The top cap closes a trumpet valve, guides nothing, and stops the valve both ways. Heights are from the housing's collar, on which it seats.

The collar is 21.6 mm across. Above it the housing has a 20 x 0.5 mm thread from 0.9 to 3.5 mm. At rest, a 13 mm felt on the moving stem must meet the cap at 3.8 mm. A 5.3 mm stem passes through. The 15.8 mm button must land at 6.3 mm on a rubber pad, 17.4 mm across and 1.5 mm thick with a 7 mm hole, glued into the cap.

A finger can drive the button down with 50 N. Air above the piston must escape as it moves. Players unscrew the cap by hand to oil the valve, and the next cap's axis is 23.5 mm away. Expect sweat and polish; 9,000 a year.

The two stops fix the heights: a ceiling at 3.8 mm for the felt, and a pad seat at 4.8 mm so that the pad's top stands at 6.3 mm. The web between is 1 mm thick.

Under 50 N, taken across a diameter, the bending moment is about 64 N mm on 11 mm of web, a mean of 35 MPa. Brass carries that well.

I turn the cap from C360 bar and silver-plate it. The rim ends at 6 mm, so the pad stands 0.3 mm proud and the button never strikes metal.

The stem's hole is 6.5 mm, which leaves an 11 mm² ring for air. A shallow knurl, 22 mm across, gives fingers a grip and still leaves 1.5 mm to the next cap. The upper edge is rounded by 0.9 mm.

The part in CadQuery (millimetres):

```python
"""Top cap. The housing's collar, from which the brief counts heights, is at z = 12.5."""

from math import pi
import cadquery as cq

TOP_SEAT = 12.5
TOP_THREAD = 20
TOP_CAP, CAP_TOP, CAP_CEILING = 22, 18.5, 16.3
CAP_HOLE = 6.5
PAD_RECESS = 17.5
PAD_SEAT = 17.3
TOP_KNURL = (14.5, 16.8)
KNURL_PITCH = 0.77
KNURL_DEPTH = 0.09


def step(d, z0, z1):
    """A round step or bore on the z axis."""
    return cq.Workplane("XY", origin=(0, 0, min(z0, z1))).circle(d / 2).extrude(abs(z1 - z0))


def knurl(d, z0, z1):
    flute = cq.Workplane("XY").polyline([(0, 0), (0.4, -0.33), (0.4, 0.33)]).close().extrude(z1 - z0 + 0.4).val()
    return (
        cq.Workplane("XY", origin=(0, 0, z0 - 0.2))
        .polarArray(d / 2 - KNURL_DEPTH, 0, 360, round(pi * d / KNURL_PITCH))
        .eachpoint(lambda loc: flute.moved(loc), useLocalCoordinates=True)
    )


def top_cap_body():
    r, (low, high) = TOP_CAP / 2, TOP_KNURL
    return (
        cq.Workplane("XZ")
        .polyline([(0, TOP_SEAT), (r - 0.3, TOP_SEAT), (r - 0.3, low - 0.4), (r, low), (r, high), (r - 0.3, high + 0.4), (r - 0.3, CAP_TOP), (0, CAP_TOP)])
        .close()
        .revolve(360, (0, 0, 0), (0, 1, 0))
        .faces(">Z").edges().fillet(0.9)
        .faces("<Z").edges().chamfer(0.2)
        .cut(step(TOP_THREAD, TOP_SEAT, CAP_CEILING))
        .cut(step(PAD_RECESS, PAD_SEAT, CAP_TOP))
        .cut(step(CAP_HOLE, TOP_SEAT, CAP_TOP))
    )


result = top_cap_body().cut(knurl(TOP_CAP, *TOP_KNURL))
```
